- Deck between a push chain and the gear train above it; it holds gear pins and motor.
- Datum: x from the sprocket's axis; y outdoors and z up from the bar's centre line.
- Below: a casting with M3-tapped spigots at (-19.6, -7.8) and (-19.6, 3), which taper from 4.83 mm at z = -9.25 to 4.76 mm at their top, z = -8.25, and an M3 post at (15, 8), top z = -6. Round the spigots lies a steel chain guide, top z = -9.25, on which the deck stands.
- Output shaft at (0, 1.2), 5.6 mm thick.
- Gear pins, 2.5 mm, at (14.4, 1.2) and (26.87, -4.6); gears start at z = -2.
- Motor face at x = 41.5, axis y = 5.4, z = 7, M2 holes 6 mm above and below. Before it, in line: a 1.9 mm spacer and an 8 x 3 mm bearing.
- Swivel: 4 mm trunnion at (-8.9, 9.3), body up to z = -5, with a torsion spring above.
- M3 screws for rail (27.3, 5.5) and cover (39.8, -9). The cover's underside lies at z = 10, and it holds the gear pins' upper ends.
- Housing: 26.4 mm wide inside.
- Peak loads: 180 N and 59 N on the teeth of the middle pin's two gears, 23 N along the motor.
- 20,000 a year.

This piece sets the gear centres and squares the motor to them, with bosses on both sides of a thin deck. Die-cast zinc gives that shape in one shot and takes reamed and tapped holes well.

The deck is 2 mm thick and 25.9 mm wide. It steps up over the swivel, where it also seats the spring, and a 2.4 mm peg takes the spring's leg. Sockets underneath drop over the spigots.

Bosses rise to just under the gears, so each pin sits in a bore 3.9 mm deep. Their bores are reamed 0.02 mm under the pin, for a press fit.

The motor wall is 4.95 mm thick: spacer, bearing and 0.05 mm of play. Casting draft would tilt the motor, so both faces carry stock, 0.6 mm at the foot and 0.15 mm at the top, and are milled square. An 8 mm bore through the wall holds spacer and bearing in line.

The part in CadQuery (millimetres):

```python
"""Gear case. A deck over the chain that carries the gear pins, the motor and the rail."""

import math
import cadquery as cq

BAR_D = 32  # the bar's outside depth
SLEEVE_WALL, SLIDE_GAP = 1.2, 0.3
HOUSING_D = BAR_D - 2 * (SLEEVE_WALL + SLIDE_GAP)
HOUSING_WALL = 1.3
ROOM_Y = HOUSING_D / 2 - HOUSING_WALL
FIT = 0.25
CAST_DRAFT = 2
CORE_DRAFT = 3
PITCH = 8
CHAIN_Z = -10.5
SPROCKET_TEETH = 6
PITCH_R = PITCH / 2 / math.sin(math.pi / SPROCKET_TEETH)
MODULE = 0.6
PINION_TEETH = 12
WHEEL_TEETH = 36
FIRST_MODULE = 0.5
FIRST_TEETH = 11
MIDDLE_TEETH = 44
WORM_MODULE, WORM_WHEEL_TEETH, WORM_SHIFT, WORM_PITCH_D = 0.4, 39, -0.5, 4.8
SPUR_CENTRES, FIRST_CENTRES = MODULE * (PINION_TEETH + WHEEL_TEETH) / 2, FIRST_MODULE * (FIRST_TEETH + MIDDLE_TEETH) / 2
WORM_CENTRES = WORM_PITCH_D / 2 + WORM_MODULE * (WORM_WHEEL_TEETH / 2 + WORM_SHIFT)
AXIS_Y, MOTOR_Y, MOTOR_Z = 1.2, 5.4, 7
OUTPUT_AT, MIDDLE_AT = (0, AXIS_Y), (SPUR_CENTRES, AXIS_Y)
TRAIN_ANGLE = math.asin((MOTOR_Y - WORM_CENTRES - AXIS_Y) / FIRST_CENTRES)
FIRST_AT = (SPUR_CENTRES + FIRST_CENTRES * math.cos(TRAIN_ANGLE), MOTOR_Y - WORM_CENTRES)
PINION_Z = -2
GEAR_PIN_D = 2.5
COLLAR_D = 5.6
BUSH_PRESS = 0.02  # seats of bushes and gear pins are reamed this much under
MOTOR_X = 41.5
MOTOR_SCREW_R = 6
THRUST_D = 8
THRUST_W = 3
THRUST_PLAY = 0.05
SPACER_L = 1.9
MOTOR_WALL = SPACER_L + THRUST_W + THRUST_PLAY
LEAN = 6  # the chain turns this much short of a right angle round the sprocket
SWIVEL_Y = 9.3
SWIVEL_AT = (-PITCH_R / math.cos(math.radians(LEAN)) - (SWIVEL_Y - AXIS_Y) * math.tan(math.radians(LEAN)), SWIVEL_Y)  # its pivot stands on the pin line
SWIVEL_H = 11
SWIVEL_HIGH = CHAIN_Z + SWIVEL_H / 2 + 0.2
TRUNNION_BORE = 4.1
SPRING_WIRE = 1
SPRING_R = 2.8
SPRING_Z = -3.2
PEG_D, PEG_X, PEG_H = 2.4, -14, 2.5  # above the spring's seat; the driver for the lower motor screw passes over it
CASE_Y = ROOM_Y - FIT
CASE_X0, SHELL_X1, DECK_X1 = -25, 22, 44
DECK_Z = -6
DECK_T = 2
COVER_Z = 10
DECK_TOP = DECK_Z + DECK_T
TIE_AT, DECK_SCREW_AT, COVER_SCREW_AT = ((-19.6, -7.8), (-19.6, 3)), (15, 8), (39.8, -9)
RAIL_SCREW_AT, RAIL_BOSS_D, RAIL_BOSS_Z = (27.3, 5.5), 6, -2.2
POST_D = 7.2
SPIGOT_D = 5
SPIGOT_IN = 1
PIN_BOSS_D = 6.6
END_PLAY = 0.2
M3_CLEAR, M2_CLEAR, LEAD_IN = 3.4, 2.2, 0.3
MOUTH_X0 = -18.8
GUIDE_T = 2.5
GUIDE_Z1 = CHAIN_Z + GUIDE_T / 2
SWIVEL_RECESS = ((MOUTH_X0, -9, 7.8), (-12.4, -1.8, 4.2), (-4.5, 2.4, 6))  # under the deck: x, x, and y from which it runs out to the rear
WALL_Y0, WALL_TOP, FACE_Z, FACE_STOCK = -2, 16, -3.4, 0.6  # motor wall; its faces are milled down to FACE_Z
SPINE_T, SPINE_Y = 1.6, 9.3  # the rail's flange under the deck: its thickness, and y of its edge
LEG_Y = SPINE_Y + 0.1


def slope(degrees):
    return math.tan(math.radians(degrees))


def oblong(u0, u1, v0, v1, w, radius=0.0):
    outline = cq.Sketch().rect(u1 - u0, v1 - v0)
    if radius > 0:
        outline = outline.vertices().fillet(radius)
    return outline.moved(cq.Location(cq.Vector((u0 + u1) / 2, (v0 + v1) / 2, w)))


def block(u0, u1, v0, v1, w0, w1, draft=0.0, radius=0.0):
    """A pad or pocket that has these sizes at height w0, and narrows by its draft toward w1."""
    less = abs(w1 - w0) * slope(draft)
    root = oblong(u0, u1, v0, v1, w0, radius)
    end = oblong(u0 + less, u1 - less, v0 + less, v1 - less, w1, radius and max(radius - less, 0.2))
    return cq.Workplane("XY").placeSketch(root, end).loft(ruled=True)


def post(at, d, w0, w1, draft=0.0, on="XY"):
    """A boss or hole of diameter d at height w0 over the plane, which narrows by its draft toward w1."""
    plane = cq.Plane.named(on)
    root = plane.toWorldCoords((*at, w0))
    along = plane.zDir * math.copysign(1, w1 - w0)
    height = abs(w1 - w0)
    if draft:
        solid = cq.Solid.makeCone(d / 2, d / 2 - height * slope(draft), height, root, along)
    else:
        solid = cq.Solid.makeCylinder(d / 2, height, root, along)
    return cq.Workplane(obj=solid)


def machined_hole(at, d, w0, w1, on="XY"):
    """From w0 over the plane, where it has its lead-in, to w1."""
    lead_in = post(at, d + 2 * LEAD_IN, w0, w0 + math.copysign(2 * LEAD_IN, w1 - w0), 45, on)
    return post(at, d, w0, w1, on=on).union(lead_in)


def bore(at, d, w0, w1, machined, core):
    """An upright hole as machined, or as cored from w0 with diameter core."""
    if machined:
        return machined_hole(at, d, w0, w1)
    return post(at, core, w0, w1, min(CORE_DRAFT, 6.2 / math.sqrt(abs(w1 - w0))))


machined = True

x0, x1 = MOTOR_X - MOTOR_WALL, MOTOR_X
case = block(CASE_X0, DECK_X1, -CASE_Y, CASE_Y, DECK_Z, DECK_TOP, CORE_DRAFT, 1)
for a, b, y in SWIVEL_RECESS:  # the deck steps up over the swivel, and seats its spring
    case = case.union(block(a - 0.8, b + 0.8, y - 0.8, CASE_Y - 0.2, DECK_TOP, SPRING_Z, 5, 1))
for a, b, y in SWIVEL_RECESS:
    case = case.cut(block(a, b, y, CASE_Y + 2, DECK_Z, SWIVEL_HIGH, 10, 1))
case = (
    case.cut(bore(SWIVEL_AT, TRUNNION_BORE, SPRING_Z, SWIVEL_HIGH, machined, TRUNNION_BORE - 0.5))
    .union(post((PEG_X, SWIVEL_AT[1] - SPRING_R - (SPRING_WIRE + PEG_D) / 2 + 0.04), PEG_D, DECK_TOP, SPRING_Z + PEG_H, CAST_DRAFT))
    .union(post(RAIL_SCREW_AT, RAIL_BOSS_D, DECK_TOP, RAIL_BOSS_Z, 5))
    .cut(bore(RAIL_SCREW_AT, 3, RAIL_BOSS_Z, DECK_Z, machined, 2.3))
    .union(block(SHELL_X1 + 2, DECK_X1 - 1, LEG_Y, LEG_Y + 1.8, DECK_Z, DECK_Z - SPINE_T, CORE_DRAFT, 0.8))  # lines up the rail's flange
    .union(block(x0 - FACE_STOCK, x1 + FACE_STOCK, WALL_Y0, CASE_Y - 0.2, DECK_TOP, WALL_TOP, 1.3, 0.8))
    .union(block(COVER_SCREW_AT[0] - 1.4, COVER_SCREW_AT[0] + 1, COVER_SCREW_AT[1], WALL_Y0 + 1.5, DECK_TOP, COVER_Z - 1, CAST_DRAFT))
    .union(post(COVER_SCREW_AT, POST_D, DECK_TOP, COVER_Z, CAST_DRAFT))
)
for at in (MIDDLE_AT, FIRST_AT):
    case = case.union(post(at, PIN_BOSS_D, DECK_TOP, PINION_Z - END_PLAY / 2, 5))
    case = case.cut(bore(at, GEAR_PIN_D - BUSH_PRESS, PINION_Z - END_PLAY / 2, DECK_Z, machined, GEAR_PIN_D - 0.4))
for at in TIE_AT:
    case = case.union(post(at, POST_D + 0.4, DECK_Z, GUIDE_Z1, CORE_DRAFT))
    case = case.cut(post(at, SPIGOT_D - 0.05, GUIDE_Z1, GUIDE_Z1 + SPIGOT_IN + 0.2, CORE_DRAFT))
    case = case.cut(bore(at, M3_CLEAR, DECK_TOP, GUIDE_Z1 + SPIGOT_IN + 0.2, machined, 3))
case = (
    case.cut(post(OUTPUT_AT, COLLAR_D + 1.2, SPRING_Z, DECK_Z, 5))
    .cut(bore(DECK_SCREW_AT, M3_CLEAR, DECK_TOP, DECK_Z, machined, 3))
    .cut(bore(COVER_SCREW_AT, 3, COVER_Z, DECK_Z, machined, 2.3))
)
if machined:
    for a, b in ((x0 - 1, x0), (x1, x1 + 1)):
        case = case.cut(block(a, b, WALL_Y0 - 1, CASE_Y, FACE_Z, WALL_TOP))
    case = case.cut(machined_hole((MOTOR_Y, MOTOR_Z), THRUST_D, x1, x0, "YZ"))
    for z in (MOTOR_SCREW_R, -MOTOR_SCREW_R):
        case = case.cut(post((MOTOR_Y, MOTOR_Z + z), M2_CLEAR, x0, x1, on="YZ"))

result = case
```
